Three power modules of an induction heater lose about 300 W and must bolt to one flat face that water keeps below 55 °C; 1,000 a year, in a dry cabinet. In mm, x from the cabinet's middle and y from its front, the modules, 94 wide and together reaching from y 95 to 224, take M6 screws at x -51.5 and 28.5, y 112, 156 and 204; M3 pillars stand at x -30 and 52, y 86 and 178, an M5 earth screw at 52/196, M5 spacers below at x -22 and 18, y 118 and 215, 20 mm under that face, and an M4 thermal switch enters the right side at y 134. Water comes in a 9.52 mm copper tube, a U with legs at x ±40 open to the rear and a cross run at y 90 on 25 mm bends; neighbours leave x ±95 and y 74 to 245 free.

Heat has to spread from three modules to one thin tube, so the plate is solid aluminium 6061, 125 x 150 x 20 mm, sawn from flat bar and milled. It reaches past the modules on all sides and has room for pillars and earth screw beside them.

Water passages drilled in the plate would corrode, because aluminium would share the water with copper. Instead the tube lies in a groove in the underside, 10 mm wide and 10.8 deep. Its round bottom follows the tube, with 0.24 mm a side for a bonding resin, and 9.2 mm of metal remain above it to spread the heat.

The M6 threads are 13 mm deep, so they reach below the top of the groove and must pass beside it. They do so with about 3 mm of metal at the tightest place, next to a bend.

The thermal switch screws into the side at half height, close to one of the tube's legs.

The model, in OpenSCAD:

```openscad
// Cold plate. A round-bottomed groove in its underside takes the cooling tube, so that no water touches the aluminium.

$fn = 96;
eps = 0.01;

TAP_DRILL = [[3, 2.5], [4, 3.3], [5, 4.2], [6, 5]];
// pitches drilled beyond a blind thread, and the drill's angle
TAP_RUN_OUT = 2.5;
DRILL_POINT = 140;
PLATE_X = [-67, 58];
PLATE_Y = [80, 230];
PLATE_T = 20;
SPACERS = [for (y = [118, 215], x = [-22, 18]) [x, y]];
PASSAGE_X = 40;
PASSAGE_Y = 90;
PASSAGE_BEND = 25;
GROOVE_D = 10;
GROOVE_DEPTH = 10.8;
COOLING_END = PLATE_Y[1] + 10;
MODULE_HOLES = 80;
POLE_PITCH = 23;
MODULE_X = -POLE_PITCH / 2;
IGBT_Y = [112, 156];
RECTIFIER_Y = 204;
PILLARS = [for (y = [86, 178], x = [-30, 52]) [x, y]];
PLATE_EARTH_AT = [52, 196];
THERMOSTAT_Y = 134;

function point_length(d) = d / 2 / tan(DRILL_POINT / 2);

// A blind hole that ends in the drill's point.
module drilled(d, depth) {
    rotate_extrude()
        polygon([[0, eps], [d / 2, eps], [d / 2, -depth], [0, -depth - point_length(d)]]);
}

// A blind thread, down from its mouth at the origin.
module tapped_hole(d, pitch, depth) {
    drilled(lookup(d, TAP_DRILL), depth + TAP_RUN_OUT * pitch);
    translate([0, 0, -depth])
        cylinder(d = d, h = depth + eps);
}

MODULE_SPOTS = [for (y = [IGBT_Y[0], IGBT_Y[1], RECTIFIER_Y], way = [-1, 1])
    [MODULE_X + way * MODULE_HOLES / 2, y]];

module plate_taps() {
    for (spot = MODULE_SPOTS)
        translate([spot[0], spot[1], PLATE_T])
            tapped_hole(6, 1, 13);
    for (spot = SPACERS)
        translate([spot[0], spot[1], 0])
            rotate([180, 0, 0])
                tapped_hole(5, 0.8, 10);
    translate([PLATE_EARTH_AT[0], PLATE_EARTH_AT[1], PLATE_T])
        tapped_hole(5, 0.8, 10);
    for (spot = PILLARS)
        translate([spot[0], spot[1], PLATE_T])
            tapped_hole(3, 0.5, 8);
    // sensor
    translate([PLATE_X[1], THERMOSTAT_Y, PLATE_T / 2])
        rotate([0, 90, 0])
            tapped_hole(4, 0.7, 7);
}

// Section of the groove, open at the underside.
module groove() {
    translate([0, GROOVE_DEPTH - GROOVE_D / 2])
        circle(d = GROOVE_D);
    translate([-GROOVE_D / 2, -1])
        square([GROOVE_D, GROOVE_DEPTH - GROOVE_D / 2 + 1]);
}

// The U-shaped run of the groove, with a round bend at each corner.
module cooling_path() {
    bend_x = PASSAGE_X - PASSAGE_BEND;
    bend_y = PASSAGE_Y + PASSAGE_BEND;

    for (side = [0, 1])
        mirror([side, 0, 0]) {
            translate([PASSAGE_X, COOLING_END, 0])
                rotate([90, 0, 0])
                    linear_extrude(COOLING_END - bend_y + eps)
                        groove();
            translate([bend_x, bend_y, 0])
                rotate([0, 0, -90])
                    rotate_extrude(angle = 90)
                        translate([PASSAGE_BEND, 0])
                            groove();
        }
    translate([-bend_x - eps, PASSAGE_Y, 0])
        rotate([90, 0, 90])
            linear_extrude(2 * (bend_x + eps))
                groove();
}

module plate() {
    difference() {
        translate([PLATE_X[0], PLATE_Y[0], 0])
            cube([PLATE_X[1] - PLATE_X[0], PLATE_Y[1] - PLATE_Y[0], PLATE_T]);
        cooling_path();
        plate_taps();
    }
}

plate();
```
